In a robot's forearm drive, a 32 mm tube and two 8 mm leads pass through a hollow shaft that spins at 2,800 rpm, and something must keep them off it. Measured forward from a fixed collar's flange face, the collar has a 45.1 mm seat from 0 to 3 mm and a radial 4 mm pin 4 mm behind that face, with room for 9 mm behind it. A 45 mm plain bush sits from 251.5 to 266.5 mm in the output, which turns ±120° at 211°/s. The tightest bore between is 46 mm, and cable ties begin at 282 mm. The yearly number is 300.

Between a 46 mm bore and the bundle inside there is room only for a thin wall. Drawn 6063 tube of 45 x 1.5 mm leaves 0.5 mm outside and a 42 mm bore, which just takes the 32 mm tube with both leads above it.

The tube is sawn to 287.5 mm. It starts 8.5 mm behind the collar's face and ends at 279 mm, past the bush and short of the ties.

A journal of 44.9 mm is turned on the front 32 mm, so it runs free in the bush wherever the length tolerances fall. The bore's edge there is eased, because the leads bend over it.

At the rear, a 4.2 mm hole in one wall takes the pin. That play, with the collar's short seat, lets the sleeve rock a little and line itself up with the bush. Drawn tube can come over 0.1 mm too large and would jam in the 45.1 mm seat, so its rear 12 mm is turned to 44.9 mm, like the journal. The seat ends 11.5 mm from the tube's rear end, so the turning reaches 0.5 mm past it.

The model, in build123d:

```python
"""J4 sleeve. It stands on its rear end, with z forward; the collar's flange face lies at z = 8.5."""

from collections import namedtuple
from build123d import *

X = Vector(1, 0, 0)
Y = Vector(0, 1, 0)
UP, DOWN = (Align.CENTER, Align.CENTER, Align.MIN), (Align.CENTER, Align.CENTER, Align.MAX)
PITCH = {3: 0.5, 4: 0.7, 5: 0.8, 6: 1, 8: 1.25, 10: 1.5, 12: 1.75, 16: 2}  # ISO coarse threads
Holes = namedtuple("Holes", "at out d depth thread sink")


def facing(at, out):
    """The plane of a face: through at, looking along out."""
    x = X if abs(out.X) < 0.9 else Y
    return Plane(Vector(at), x_dir=x - out * x.dot(out), z_dir=out)


def drilled(at, out, d, depth, sink=None):
    """sink: diameter and depth of a counterbore."""
    return Holes([Vector(p) for p in at], out, d, depth, 0, sink)


JOURNAL_PLAY = 0.1
ELBOW_BACK = 25
HOOD_DEEP = 42
HOOD_BACK = ELBOW_BACK - HOOD_DEEP
COLLAR = (74, 8)
J4_SLEEVE = (45, 1.5)
J4_SLEEVE_END = 262
J4_JOURNAL = 32
J4_SLEEVE_ROOT = 8.5
J4_SLEEVE_REAR = 12  # turned to the journal's size, since drawn tube can be too large for the collar's seat
SLEEVE_PIN = (4, 16)


def drill(*patterns):
    """Cuts holes; a thread stands at its major diameter, with its tap drill beyond it."""
    for h in patterns:
        with Locations(*(facing(p, h.out) for p in h.at)):
            Cylinder(h.d / 2, h.thread or h.depth, align=DOWN, mode=Mode.SUBTRACT)
            if h.thread and h.depth > h.thread:
                Cylinder(round(h.d - PITCH[h.d] + 0.01, 1) / 2, h.depth, align=DOWN, mode=Mode.SUBTRACT)
            if h.sink:
                with Locations((0, 0, -h.sink[1])):
                    Cylinder(h.sink[0] / 2, h.sink[1] + 2, align=UP, mode=Mode.SUBTRACT)


def spun(profile, plane=Plane.XY, mode=Mode.ADD):
    """Revolves a profile of (radius, height) about the plane's normal; a point with a third value is reached on an arc about that centre."""
    points = list(dict.fromkeys(profile))
    place = lambda p: plane.from_local_coords((p[0], 0, p[1]))
    edges = []
    for a, b in zip(points, points[1:] + points[:1]):
        start, end, centre = place(a), place(b), b[2:] and place(b[2])
        edges.append(Edge.make_three_point_arc(start, centre + (start + end - centre * 2).normalized() * (end - centre).length, end) if b[2:] else Edge.make_line(start, end))
    revolve(Face(Wire(edges)), Axis(plane.origin, plane.z_dir), mode=mode)


SLEEVE_PIN_HOLE = drilled([(J4_SLEEVE[0] / 2, 0, J4_SLEEVE_ROOT - COLLAR[1] / 2)], X, SLEEVE_PIN[0] + 0.2, 2 * J4_SLEEVE[1])
J4_SLEEVE_LONG = J4_SLEEVE_END - HOOD_BACK + J4_SLEEVE_ROOT


def journal(d, long, journal_long):
    """The end of a cable sleeve that runs in its bush, from the tip inward."""
    r = (d - JOURNAL_PLAY) / 2
    return [(r - 0.3, long), (r, long - 1), (r, long - journal_long), (d / 2, long - journal_long - 2)]


def flare(d, wall, long):
    """The bore's eased edge at that end, from the tip inward."""
    return [(d / 2 - wall + wall / 3, long), (d / 2 - wall, long - 2 * wall)]


def sleeve(d, wall, long, journal_long):
    with BuildPart() as part:
        spun([*flare(d, wall, long)[::-1], *journal(d, long, journal_long), (d / 2, 0), (d / 2 - wall, 0)])
    return part.part


with BuildPart() as part:
    add(sleeve(*J4_SLEEVE, J4_SLEEVE_LONG, J4_JOURNAL))
    rear_r, clear_r = (J4_SLEEVE[0] - JOURNAL_PLAY) / 2, J4_SLEEVE[0] / 2 + 1
    spun([(rear_r, -1), (rear_r, J4_SLEEVE_REAR), (clear_r, J4_SLEEVE_REAR), (clear_r, -1)], mode=Mode.SUBTRACT)
    drill(SLEEVE_PIN_HOLE)

result = part.part
```
